A manipulator's forearm is a welded box, and two fork plates on the outside of its walls carry the wrist. This part ties the four walls together just inside the box's open front end, so that the end stays square when the wrist twists it. Its front face lies 12 mm behind the end. There the side walls' inner faces are 184 mm apart, and the top and bottom plates' inner faces are 158 mm apart. The side walls are 8 mm thick. With a casting held out to one side, the twist reaches about 6.3 kNm. Twelve are built a year, for use in foundry dust.

A flat plate across the box resists twist in its own plane, where it is stiffest. I cut it from S355 by laser as a rectangle of 158 × 184 mm that fills the opening, so it also sets the walls' distance while they are tacked.

It has a 60 mm hole in the middle, which makes that the weakest place. If the whole 6.3 kNm crossed the plate as a pair of forces 184 mm apart, each would be 34 kN. On the 98 mm left beside the hole, at 8 mm thick, that is 44 MPa. Since 8 mm is also the side walls' thickness, the plate comes out of the same sheet and takes the same size of weld.

The part in CadQuery (millimetres):

```python
"""Front baffle, drawn lying flat: x runs up from the bottom plate's inner face, y across the box, and z = 0 is the front face."""

import math
import cadquery as cq


def height_on(line, x):
    (x0, y0), (x1, y1) = line
    return y0 + (y1 - y0) * (x - x0) / (x1 - x0)


FOREARM = 2000
LINK_BUFFER_X = 515
FOREARM_HALF, FOREARM_WALL, FOREARM_SKIN, BOX_END = 100, 8, 10, FOREARM - 130
FOREARM_TOP, FOREARM_BOTTOM = [(BOX_END, 88), (60, 97)], [(260, -128), (BOX_END, -90)]
BAFFLES = (300, BOX_END - 12, LINK_BUFFER_X + FOREARM_WALL / 2)

FOREARM_INSIDE = 2 * (FOREARM_HALF - FOREARM_WALL)


def baffle_line(x):
    return (x, height_on(FOREARM_BOTTOM, x) + FOREARM_SKIN), (x, height_on(FOREARM_TOP, x) - FOREARM_SKIN)


x = BAFFLES[1]

height = math.dist(*baffle_line(x))
result = (
    cq.Workplane("XY")
    .box(height, FOREARM_INSIDE, FOREARM_WALL, centered=(False, True, False))
    .faces(">Z")
    .workplane(origin=(height / 2, 0, 0))
    .hole(60)
)
```
